A robot's lifting carriage pulls one end of a cable drag chain up and down, and needs a bracket from its nut housing to that end. Measure from the housing's top and the lifting screw's axis. The chain's centre plane is 45 mm to the side of the screw. Its end plate, 40 mm wide, must be backed by a face 145 mm behind the axis, and spans 75 to 115 mm above the housing, with two holes 24 mm apart at 95 mm. The housing ends 50 mm behind the axis and has M5 threads at 5 and 35 mm, in the chain's plane. The screw's surface is 25 mm to one side of that plane and a column post 25 mm to the other. Chain and cables pull with about 50 N. Ten a year.

The bracket passes through a 50 mm gap between a turning screw and a fixed post. At 40 mm, the width of the chain's end plate, it keeps 5 mm clear on each side.

One bend in a laser-cut strip of 6 mm S235 makes the whole shape. The foot starts 8 mm in front of the screw's axis, so 58 mm of it lies on the housing with both screws, and it reaches 101 mm beyond. The upright's front face is at 145 mm and its top at 115 mm, level with the end plate.

The chain hangs about 80 mm past the housing's edge. With 50 N there the strip sags by 50 × 80³ / (3 × 210,000 × 720) = 0.06 mm. The 6 mm also takes M5 threads for the chain's two screws, so there is no nut to hold behind the upright.

The part in CadQuery (millimetres):

```python
"""Chain angle. x = 0 is the chain's centre plane, 45 mm beside the screw's axis; y runs backward from that axis, z up from the housing's top."""

import cadquery as cq

SIDES = (-1, 1)

CLEAR = {3: 3.4, 4: 4.5, 5: 5.5, 6: 6.6, 8: 9, 10: 11, 12: 13.5, 16: 17.5}
LIFT_CHAIN = dict(w=40, h=30, pitch=40, band=5, radius=75, links=19, bend_links=6)  # the radius, at least ten times its thickest cable
CHAIN_TAB = 40
LIFT_CHAIN_Y = 130
LIFT_CHAIN_TOP = 2310
CARRIAGE_Z = 1340
NUT_BLOCK_H = 80
NUT_BLOCK_Z = 15
ANGLE_T, ANGLE_HOLES, ANGLE_START = 6, (5, 35), -8  # chain angle

LIFT_CHAIN_L = LIFT_CHAIN["links"] * LIFT_CHAIN["pitch"]
ANGLE_Y = LIFT_CHAIN_Y + LIFT_CHAIN["h"] / 2
NUT_Z = CARRIAGE_Z + NUT_BLOCK_Z
ANGLE_H = LIFT_CHAIN_TOP - LIFT_CHAIN_L - NUT_Z - NUT_BLOCK_H

angle = (
    cq.Workplane("YZ")
    .moveTo(ANGLE_START, 0)
    .lineTo(ANGLE_Y - ANGLE_T, 0)
    .tangentArcPoint((2 * ANGLE_T, 2 * ANGLE_T))
    .lineTo(ANGLE_Y + ANGLE_T, ANGLE_H)
    .lineTo(ANGLE_Y, ANGLE_H)
    .lineTo(ANGLE_Y, 2 * ANGLE_T)
    .tangentArcPoint((-ANGLE_T, -ANGLE_T))
    .lineTo(ANGLE_START, ANGLE_T)
    .close()
    .extrude(LIFT_CHAIN["w"] / 2, both=True)
)
angle = (
    angle.copyWorkplane(cq.Workplane("XY", origin=(0, 0, ANGLE_T)))
    .pushPoints([(0, y) for y in ANGLE_HOLES])
    .hole(CLEAR[5], ANGLE_T)
)
angle = (
    angle.copyWorkplane(cq.Workplane("XZ", origin=(0, ANGLE_Y, 0)))
    .pushPoints([(side * (LIFT_CHAIN["w"] / 2 - 8), ANGLE_H - CHAIN_TAB / 2) for side in SIDES])
    .hole(5, ANGLE_T)
)

result = angle
```
